Two inductive sensors in a spindle watch a 24 mm flange on its axis, to tell whether a tool is clamped or released. Design one bracket that suits both; we use 3,000 a year.

Each sensor is M5 x 0.5, 18 mm long and 3 g, with two locknuts 2.5 mm thick and 7 across flats. It points at the axis, its tip at radius 12.5 mm. One sits 13.5 mm above the housing's flat top face, the other 11. Both heights are set at assembly, and an error of 1 mm would give a false signal.

The face has an M3 thread at radius 30.5 mm, 6.5 deep, and a 47 mm bore in its middle. A nut of 38 mm diameter turns there, reaching 6.5 mm above the face. A collar fitted later leaves 22 mm of height and a wall at radius 39.5. Dry, with vibration.

The part only has to hold a light sensor still at an adjustable height. An angle of 1.52 mm stainless sheet does that without a coating. It is laser-cut, bent once with an inside radius of one thickness, and tumbled.

**Upright.** It stands at radius 22.5 mm. The inner locknut then reaches in to radius 20, which is 1 mm outside the turning nut. At 20.5 mm high it stays 1.5 mm under the collar.

**Slot.** It is 5.3 mm wide and lets the sensor's axis stand anywhere from 9.5 to 15.5 mm. That is 1.5 mm below the lower setting and 2 mm above the higher one, so one bracket serves both. The upright is 9 mm wide, which leaves 1.85 mm on each side of the slot.

**Foot.** It is 13 mm long, with a 3.4 mm hole for the M3 screw. The screw lies under the sensor's rear end, so it is tightened before the sensor goes in.

The part in CadQuery (millimetres):

```python
"""Sensor bracket. Its slot sets the switch point, by a height gauge on the rear housing before the collar goes on.
X runs outward from the upright's inner face, which stands 22.5 from the spindle's axis; Z runs up from the housing's top face."""

import cadquery as cq

SENSOR_D = 5
BRACKET_T = 1.52
BRACKET_W = 9
BRACKET_H = 20.5
BRACKET_FOOT = 13
BRACKET_HOLE = 8
BRACKET_SLOT = (9.5, 15.5)
SCREWS = {3: (0.5, 3.4, 6), 4: (0.7, 4.5, 7.5), 5: (0.8, 5.5, 9.5), 6: (1, 6.6, 11)}


t = BRACKET_T
part = (
    cq.Workplane("XZ")
    .polyline([(0, 0), (BRACKET_FOOT, 0), (BRACKET_FOOT, t), (t, t), (t, BRACKET_H), (0, BRACKET_H)])
    .close()
    .extrude(BRACKET_W / 2, both=True)
    .edges(cq.selectors.NearestToPointSelector((0, 0, 0)))
    .fillet(2 * t)
    .edges(cq.selectors.NearestToPointSelector((t, 0, t)))
    .fillet(t)
)

hole = cq.Workplane("XY").center(BRACKET_HOLE, 0).circle(SCREWS[3][1] / 2).extrude(t)
slot = (
    cq.Workplane("YZ")
    .center(0, sum(BRACKET_SLOT) / 2)
    .slot2D(BRACKET_SLOT[1] - BRACKET_SLOT[0] + SENSOR_D + 0.3, SENSOR_D + 0.3, 90)
    .extrude(t)
)

result = part.cut(hole).cut(slot)
```
